A quick-change mount for propellers that turn anticlockwise, seen from above. It sits on the motor's bell, whose top is z = 0.

**Bell:** an 18 mm turned register, 1.2 mm high, and two M2 threads at 7.1 mm radius for 6 mm screws.

**Propeller:** hub 18.2 mm outside, 10.2 mm bore, foot at z = 5.8. Three lugs, 120° apart, reach 11.1 mm radius. Each spans 22.5°; the 18° at its clockwise end have a 30° conical top, 7.9 mm high at 9.25 mm radius and falling outward, and the rest is an upright key to z = 8.8. The hub drops in and turns 21° clockwise to lock.

**Release button:** 7.5 mm across, pushed up by its spring. Two opposite tabs, 3 mm wide between 5.4 and 7.3 mm radius, rise into slots across the hub, centred 8.5° from each lug's clockwise end; the arms below them end at z = 3.7. Travel is 2.2 mm.

Thrust is 7.7 N and torque 0.15 N m, at up to 9,000 rpm. Outdoors; 180,000 a year.

Light, stiff and full of undercuts that open upward or downward: this suits a moulding in glass-filled nylon. The body is 25 mm across and 9 mm high.

Three ledges hold the lugs. Their undersides carry the same 30° cone, so thrust centres the hub. They are 1.1 mm thick at the inner edge and over 2 mm at the outer wall, where they bend most. Beside each ledge, on the side toward which the rotor turns, lies an entry of 29° for the 22.5° lug. Propeller drag then pushes the lugs further home, and the button's tabs stop them turning back.

The ledges' undersides are moulded from below, through openings in the floor. These start at 9.15 mm radius, 0.13 mm inside the ledges' inner edges and 2.4 mm below them, so the mould's halves meet there at the usual 3°. Openings from 9.24 mm, almost straight under the edges at 9.28 mm, would leave only 1°, at which the halves slide on each other, wear and flash.

A 10 mm collar rises to z = 13.5. It guides the button in a 7.8 mm bore and pilots the hub as it drops in. The 1.5 mm floor has slots for the tabs and stops the button's arms when no propeller is on.

Below, a ring stands on the bell's face and three short pads grip the register, which centres the mount better than its screws could.

The part in build123d (millimetres):

```python
"""Adapter A."""

import math
from build123d import *

CUT = Mode.SUBTRACT
SIDES = (1, -1)
DRAFT, LEAD_IN = 1, 0.3
M2_CLEAR = 2.4
REGISTER_D, REGISTER_H = 18, 1.2  # the turned step on the bell that centres the adapter
ADAPTER_D, ADAPTER_H, RECESS_D, RECESS_Z, ADAPTER_FLOOR, ADAPTER_SCREW_R = 25, 9, 18.5, 5.5, 4, 7.1
COLLAR_D = 10
COLLAR_TOP = 13.5
RELEASE_D = 7.5
TAB_R = (5.4, 7.3)
TAB_W = 3
LUG_ANGLES, LUG_R, ENTRY_SPAN = (90, 210, 330), 11.1, 29
LUG_SPAN = 17
LUG_TOP = 7.9
LUG_CONE = 30
LUG_GAP = 0.5


def tan(degrees):
    return math.tan(math.radians(degrees))


def post(d, z0, z1, at=(0, 0), draft=DRAFT):
    """A round boss or pin, d across at z0, that narrows toward z1."""
    plane, high = Plane((*at, z0), x_dir=(1, 0, 0), z_dir=(0, 0, z1 - z0)), abs(z1 - z0)
    return Solid.make_cone(d / 2, d / 2 - high * tan(draft), high, plane) if draft else Solid.make_cylinder(d / 2, high, plane)


def block(xs, ys, z0, z1, r=0, draft=DRAFT):
    """A pad or pocket over xs and ys at z0, with corner radius r, that narrows toward z1."""
    with BuildPart() as pad:
        for z, less in ((z0, 0), (z1, abs(z1 - z0) * tan(draft))):
            with BuildSketch(Plane((sum(xs) / 2, sum(ys) / 2, z))):
                size = abs(xs[1] - xs[0]) - 2 * less, abs(ys[1] - ys[0]) - 2 * less
                RectangleRounded(*size, max(r - less, r / 4)) if r else Rectangle(*size)
        loft(ruled=True)
    return pad.part


def turned(profile, angle=360, start=0):
    """A profile of (radius, z) or (radius, z, corner radius), revolved about Z."""
    with BuildPart() as part:
        with BuildSketch(Plane.XZ.rotated((0, 0, start))) as section:
            Polygon(*[p[:2] for p in profile], align=None)
            for r, z, corner in (p for p in profile if len(p) == 3):
                fillet(section.vertices().sort_by_distance((r, z, 0))[0], corner)
        revolve(axis=Axis.Z, revolution_arc=angle)
    return part.part


def oblong(inner, outer, z0, z1):
    return [(inner, z0), (outer, z0), (outer, z1), (inner, z1)]


def bayonet(profile, hand, start, end):
    """A sector of the profile at each of the three lugs, between two angles that count the way the rotor turns."""
    return [turned(profile, end - start, a + min(hand * start, hand * end)) for a in LUG_ANGLES]


def under_cone(inner, outer, foot):
    """A profile under the cone on which lugs and ledges meet."""
    return [(inner, foot), (outer, foot), *((r, LUG_TOP - (r - RECESS_D / 2) * tan(LUG_CONE)) for r in (outer, inner))]


LEDGE_END = LUG_SPAN / 2 + LUG_GAP


def lug_rooms(hand):
    """The rooms under the adapter's three ledges, open below. They start inside the ledges' edges, so that the mould shuts there at 3 degrees."""
    return bayonet(under_cone(RECESS_D / 2 - 0.1, LUG_R + 0.2, -1), hand, -LEDGE_END, LEDGE_END + 1)


hand = 1

outer, pilot, bore, register = ADAPTER_D / 2, COLLAR_D / 2, RELEASE_D / 2 + 0.15, REGISTER_D / 2 + 0.01
with BuildPart() as part:
    add(turned([(LUG_R + 0.3, 0), (outer, 0), (outer - 0.1, ADAPTER_H, 0.4), (RECESS_D / 2 + 0.05, ADAPTER_H), (RECESS_D / 2, RECESS_Z), (pilot, RECESS_Z), (pilot - 0.1, COLLAR_TOP - LEAD_IN), (pilot - 0.1 - LEAD_IN, COLLAR_TOP),
                (bore - 0.05, COLLAR_TOP), (bore + 0.05, ADAPTER_FLOOR), (LUG_R + 0.22, ADAPTER_FLOOR)]))
    # A ring stands on the bell's turned face, and three pads grip its register
    add(turned([(TAB_R[1] + 0.6, 0), (register + 0.1, 0), (register + 0.15, ADAPTER_FLOOR), (TAB_R[1] + 0.55, ADAPTER_FLOOR)]))
    add(bayonet([(register, ADAPTER_FLOOR), (register, 0.4 - REGISTER_H), (register + 0.2, 0.2 - REGISTER_H), (register + 1.1, 0.2 - REGISTER_H), (register + 1.2, ADAPTER_FLOOR)], hand, 45, 75))
    for s in SIDES:
        add(post(5.6, ADAPTER_FLOOR, 0, (s * ADAPTER_SCREW_R, 0)))
        add([post(M2_CLEAR, 0, RECESS_Z, (s * ADAPTER_SCREW_R, 0), 0), post(4.1, RECESS_Z - 1.8, RECESS_Z, (s * ADAPTER_SCREW_R, 0), 0)], mode=CUT)
        add(block((-TAB_W / 2 - 0.2, TAB_W / 2 + 0.2), (s * (TAB_R[0] - 0.2), s * (TAB_R[1] + 0.2)), ADAPTER_FLOOR, RECESS_Z, 0, 0), mode=CUT)
    # Each lug goes down its entry and turns under the ledge; a slot cores the rim between
    add(lug_rooms(hand), mode=CUT)
    add(bayonet(oblong(RECESS_D / 2 - 0.5, LUG_R + 0.2, RECESS_Z, ADAPTER_H), hand, LEDGE_END, LEDGE_END + ENTRY_SPAN), mode=CUT)
    add(bayonet(oblong(10.3, 11.4, ADAPTER_H - 2, ADAPTER_H), hand, 56, 92), mode=CUT)

result = part.part
```
